A water-cooled milling spindle is driven by a three-phase, two-pole induction motor. We need the iron that carries its fixed winding.

- Supply: 400 Hz. The iron must hold against a torque of 0.33 N m.
- Body: stainless steel, with a bore of 48.00 mm that runs 61 mm forward from a shoulder. The opening behind the shoulder is 47 mm. The iron sits against the shoulder and gives its heat to the bore. The body can be heated to 140 C for assembly.
- Rotor: 25.4 mm across. Its iron runs from the shoulder's plane to 60 mm ahead of it, and its bars are already skewed. The air gap is 0.3 mm, with a peak field of 0.5 T.
- Winding: each phase has two coils of 46 turns, in 0.6 mm wire. The coils go in from the bore, into paper liners 0.25 mm thick.
- Quantity: 3,000 a year.

Solid iron would heat badly from eddy currents at 400 Hz, so the stack is built from 0.35 mm electrical steel. Its 60 mm matches the rotor and takes about 170 sheets. That is half a million sheets a year, so they are stamped and interlocked. The bore is then ground to 26 mm for the 0.3 mm gap.

Six coils have twelve sides, one to a slot. The teeth are parallel and 2.6 mm wide, so they carry 0.5 x 6.8 / 2.6 = 1.3 T along their whole length. Behind the slots at least 4.3 mm of iron remains, which carries half a pole's flux: 0.5 x 13 / 4.3 = 1.5 T.

Each slot has about 35 mm2 for 46 x 0.283 = 13 mm2 of copper, which leaves room for liner and enamel. The 1.6 mm mouths let the wire in from the bore.

The outside is ground to 48.045 mm, 0.045 mm tight, to hold the torque and pass heat. At 140 C the body's bore grows by 48 x 16e-6 x 120 = 0.09 mm, so the stack drops in.

The model, in CadQuery:

```python
"""Stator stack."""

from math import cos, radians, tan
import cadquery as cq

STATOR_FIT = 0.045
STATOR_D = 48
STATOR_BORE = 26
STACK_H = 60
SLOTS, SLOT_FROM, SLOT_TO, SLOT_R, SLOT_MOUTH, TOOTH_W = 12, 13.8, 19.5, 1, 1.6, 2.6


def slot_corners(start, end, inset):
    """The corners of a slot between parallel teeth, from the radius start to end, less inset at its walls."""
    lean = radians(180 / SLOTS)
    side = [(x, x * tan(lean) - (TOOTH_W / 2 + inset) / cos(lean)) for x in (start, end)]
    return [(x, -y) for x, y in side] + side[::-1]


def slot_section(start, inset=0):
    """A stator slot from the radius start outward, less inset at its walls and floor."""
    corners = slot_corners(start, SLOT_TO - inset, inset)
    return cq.Sketch().polygon(corners + corners[:1]).vertices(">X").fillet(SLOT_R - inset).reset()


stock = 0

mouth = (
    cq.Workplane("XY")
    .center(STATOR_BORE / 2, 0)
    .rect(TOOTH_W, SLOT_MOUTH)
    .extrude(STACK_H)
)
slot = cq.Workplane("XY").placeSketch(slot_section(SLOT_FROM)).extrude(STACK_H).union(mouth)

stack = (
    cq.Workplane("XY")
    .circle((STATOR_D + STATOR_FIT + stock) / 2)
    .circle((STATOR_BORE - stock) / 2)
    .extrude(STACK_H)
)
for i in range(SLOTS):
    stack = stack.cut(slot.rotate((0, 0, 0), (0, 0, 1), i * 360 / SLOTS))

result = stack
```
